Four hydraulic lines change from moving hoses to the host machine's hoses at the rear of a steel housing, and something has to hold their bulkhead unions. Use the housing web's outer face and its lower edge as datum. The two M22 x 1.5 unions sit 28 mm out from the face, 36 mm above and 12 mm below the edge. The two M14 x 1.5 unions sit 70 mm out, 44 and 12 mm above it. All of them point along the web. Their lock nuts are 30 and 19 mm across flats. Just under the web, the housing's 10 mm floor sticks out 5 mm past the face, with a fillet weld in the corner between them, and the deck is 90 mm above the edge. The load is spanner torque and the sway of the hoses, in mud. Yearly need: 100.

A flat plate standing square to the web puts all four unions in line with their hoses. I use 15 mm S355, laser-cut and welded to the web along a 68 mm edge.

The outline follows the nuts. It reaches 88 mm out, 76 mm above the datum edge and 34 mm below it, so every nut seats fully on plate. Two outer corners are cut off where no nut needs them.

Below the weld, the edge steps back 8 mm from the web's face. The floor projects 5 mm there, so 3 mm stays free beside it. The fillet weld between floor and web lies in that corner. With a 3 mm throat its legs are 4.2 mm, so a step that starts only 3 mm above the floor would foul the bead by 1.2 mm. I start it 8 mm above the web's lower edge. That clears legs of up to 5 mm by 3 mm, and leaves a 68 mm edge to weld.

The holes are 22.5 and 14.5 mm, half a millimetre over the threads. They are drilled in the cut blank. The unions clamp with their own nuts, so the plate needs no threads.

CAD program (OpenSCAD, mm):

```openscad
// Port plate. It bears the bulkhead unions on which the host's hoses end
//
// x = 0 is the web's outer face, and the plate lies toward -x. The sketch's y, called z below, is the height above the ground:
// the web's lower edge is at 270, the travel drive's axis at 258.

$fn = 96;

SPROCKET = [-1005, 258];
MAIN_DZ = 24;
DRAIN_DZ = 32;
MAIN_UNION = 22;  // ISO 8434-1, 15L: thread
SMALL_UNION = 14;  // ISO 8434-1, 8L
UNION_PLAY = 0.5;
PORT_PLATE_THICK = 15;
PORT_PLATE_OUTLINE = [[0, 346], [-70, 346], [-88, 328], [-88, 268], [-48, 236], [-8, 236], [-8, 278], [0, 278]];  // x, z; the step clears the weld between floor and web
// above the drive's axis: forward, reverse; drain, pilot
MAIN_LINES = [MAIN_DZ, -MAIN_DZ];
SMALL_LINES = [DRAIN_DZ, 0];
PORT_RISE = 24;
MAIN_PORTS = [for (dz = MAIN_LINES) [-28, SPROCKET[1] + PORT_RISE + dz]];
SMALL_PORTS = [for (dz = SMALL_LINES) [-70, SPROCKET[1] + PORT_RISE + dz]];

module ports(places, thread) {
    for (port = places)
        translate(port)
            circle(d = thread + UNION_PLAY);
}

linear_extrude(PORT_PLATE_THICK)
    difference() {
        polygon(PORT_PLATE_OUTLINE);
        ports(MAIN_PORTS, MAIN_UNION);
        ports(SMALL_PORTS, SMALL_UNION);
    }
```
